In a microscope's focus drive, this bush carries the pinion on the right and the parts of an adjustable brake.

- Datum: the arm's right side face on the pinion's axis, outward positive. Sizes in mm.
- Arm: aluminium wall 7.6 thick, bore 16.
- Steel pinion: journals 9.96 from -19 to -10 and from +3 to +20.2, eased to 9.6 between. Its teeth end at -19; a gear on it starts at +20.2.
- Hand ring, thread M20 x 1, works between 0 and +8.3.
- Brake disc, +9.5 to +11, must not turn. Its 18.3 hole has two flats 15.3 apart. Torque up to 444 N mm.
- Gear carrier, bore 14, turns at +11.5 to +17. The brake spring pushes it outward with up to 158 N against a 0.5 shim and a DIN 471 circlip for 14 mm shafts.
- Inner journal: 93 N sideways at worst.
- Greased, 5 to 40 °C.
- 4,000 a year.

Several parts share this axis, so I put all their seats on one turned piece. Brass C360 runs well against the steel pinion and cuts cleanly for the M20 x 1 thread.

A length of 7.5 mm, 16.05 mm across, presses into the arm until a 20 mm shoulder meets the wall. The 15 mm shank ahead of it enters freely and ends 0.1 mm from the pinion's teeth. The bore is 10 mm throughout. The pressed length may close it slightly, but the pinion is eased there. On the inner journal the worst load gives 93 / (10 x 8.9) = 1 MPa.

The diameters step down outward, so ring, disc and carrier go on in turn. After the thread come two milled flats, 15 mm apart, that key the brake disc. The carrier runs on a 13.96 mm journal.

The circlip's groove is 13.4 mm across, the thinnest section under the spring's pull: 158 / (0.785 x (13.4² - 10²)) = 2.5 MPa. The bush ends at +20, 0.2 mm short of the gear.

CAD program (CadQuery, mm):

```python
"""Threaded bush. Z is the pinion's axis, outward positive, from the arm's middle; the brief's datum, the arm's side face, is at z = 25."""

import cadquery as cq

SIDES = (1, -1)
PLAY = 0.04
TIGHT = 0.05
ARM_HALF = 25
HUB_IN = 36
HUB_OUT = 45
JOURNAL, KEY_D, KEY_FLATS, CLIP_GROOVE, SHIM_AT = 14, 18, 15, 13.4, 42  # the bush under the gear carrier; groove to DIN 471
BRAKE_T = 1.5
KEY_AT = HUB_IN - BRAKE_T - 0.5
BUSH_SHANK = [(10, 6.1), (15, 6.1), (15, 16), (16 + TIGHT, 17.5), (16 + TIGHT, ARM_HALF)]


def turned(*outline):
    """Revolves an outline of (diameter, z) about Z."""
    return (
        cq.Workplane("XZ")
        .polyline([(d / 2, z) for d, z in outline])
        .close()
        .revolve(360, (0, 0), (0, 1))
    )


def threaded_bush_blank():
    groove, d = SHIM_AT + 0.4, JOURNAL - PLAY
    return turned(*BUSH_SHANK, (20, ARM_HALF), (20, KEY_AT - 0.6), (18.8, KEY_AT), (KEY_D, KEY_AT), (KEY_D, HUB_IN), (d, HUB_IN), (d, groove),
                  (CLIP_GROOVE, groove), (CLIP_GROOVE, groove + 1.1), (d, groove + 1.1), (d, HUB_OUT), (10, HUB_OUT))


flats = (
    cq.Workplane("XY")
    .workplane(offset=KEY_AT)
    .pushPoints([(0, s * (KEY_FLATS / 2 + KEY_D) / 2) for s in SIDES])
    .rect(2 * KEY_D, KEY_D - KEY_FLATS / 2)
    .extrude(HUB_IN - KEY_AT)
)

result = threaded_bush_blank().cut(flats)
```
